Our pressure gauge needs a rest for its pointer at zero, and something to keep the dial from turning while its centre nut is tightened. One part on the dial should do both.

It sits 32.5 mm from the dial's centre, in a 2.2 mm hole. Heights are from the dial's front face. The dial is 0.6 mm thick aluminium. The pointer, 0.4 mm thick, sweeps with its rear face 3.4 mm in front, and the glass is 9.9 mm in front. Behind the dial, a fixed plate lies from 2.1 to 3.1 mm back, with a slot 1.6 mm wide and 2.6 mm long that points to the dial's centre.

The pointer's edge comes to rest 0.53 mm from its centreline, and the part's axis is 1.28 mm from that line. The pointer only settles lightly against it. Dry rooms, 200,000 a year.

The pointer's edge and the part's axis are 1.28 - 0.53 = 0.75 mm apart, so the pin is 1.5 mm in diameter. The same diameter runs on behind the dial as a tail and enters the plate's 1.6 mm slot. The 0.1 mm of play there lets the dial turn by less than 0.2 degrees in all.

In front the pin stands 6.5 mm high. That is 2.7 mm past the pointer, which therefore cannot ride over it, and 3.4 mm short of the glass. The tail reaches 3.4 mm back, right through the plate.

Thin aluminium holds a bare pin badly. A collar of 2.8 × 0.8 mm therefore sits on the dial's face, and a 2.1 mm shank fills the hole. Being thicker than the tail, the shank has a rim that can be staked to a 2.9 mm bead behind.

Short and round, it is cold-headed from brass wire soft enough to stake.

The model, in build123d:

```python
"""Stop pin."""

from build123d import *

DIAL_T = 0.6
PIN_D = 1.5
PIN_L = 6.5
PIN_TIP_R = 0.6
PIN_COLLAR = (2.8, 0.8)
PIN_SHANK, PIN_BEAD, PIN_TAIL = 2.1, (2.9, 0.3), 2.8
ON_BASE = (Align.CENTER, Align.CENTER, Align.MIN)


def rod(diameter, length, z=0, mode=Mode.ADD):
    """A round feature on the Z axis of the piece being built, from z upward."""
    with Locations((0, 0, z)):
        Cylinder(diameter / 2, length, align=ON_BASE, mode=mode)


with BuildPart() as pin:
    rod(PIN_D, PIN_TAIL + DIAL_T + PIN_L, -DIAL_T - PIN_TAIL)
    fillet(pin.edges().sort_by(Axis.Z)[-1], PIN_TIP_R)
    rod(*PIN_COLLAR)
    rod(PIN_SHANK, DIAL_T, -DIAL_T)
    rod(*PIN_BEAD, -DIAL_T - PIN_BEAD[1])

result = pin.part
```
